Round work on a router's rotary axis needs a point that supports its free end, is fed by hand and can be locked. The tailstock is 45 mm thick along the axis. From its outer face, an M10 feed thread runs from 0 to 15 mm, a lock screw with a soft tip bears from the side at 22.5, and a bush of 6 mm bore sits at 39 to 45, its inner face serving as the forward stop.

A handwheel 15 mm thick and a nut 8.4 mm high, both M10, go on the outer end. At least 12 mm of feed is wanted with the bush fully filled. The point turns in a 60 degree centre hole in the work and can see 50 N sideways. We make 400 tailstocks a year, with one of these in each.

The work rubs on the point, so the part is 42CrMo4 with a hardened and ground nose. It is threaded first, then the nose is turned in soft jaws, and the whole is blacked.

One M10 thread, 76 mm long, serves the feed, the lock, the handwheel and its nut. With the shoulder home on the bush, 37 mm stands outside the tailstock. Wheel and nut take 23.4 mm and leave 13.6 mm free.

The nose is 5.96 mm in the 6 mm bush and 25.5 mm long. Its cylindrical length is 20.9 mm, so it can draw back 14.9 mm and still fill the bush. Home, the tip stands 19.5 mm out: 50 N × 19.5 mm / 20.8 mm³ = 47 MPa. The 60 degree point ends in a 0.6 mm flat.

CAD program (OpenSCAD, mm):

```openscad
// Tail centre. Feed thread, and a nose with a 60 degree point that slides in the bush.
//
// z = 0 is the handwheel's end, 37 mm outside the tailstock's outer face when the shoulder is home; the point is toward +z.

$fn = 96;

centre_d = 10;
centre_thread = 76;
centre_chamfer = 1;
point_d = 5.96;
point_l = 25.5;
point_land = 0.6;
point_cone = (point_d - point_land) / 2 / tan(30);

r = centre_d / 2;
step = centre_chamfer;
tip = centre_thread + point_l;

rotate_extrude()
    polygon([
        [0, 0], [r - step, 0], [r, step], [r, centre_thread - step], [r - step, centre_thread],
        [point_d / 2, centre_thread], [point_d / 2, tip - point_cone], [point_land / 2, tip], [0, tip]
    ]);
```
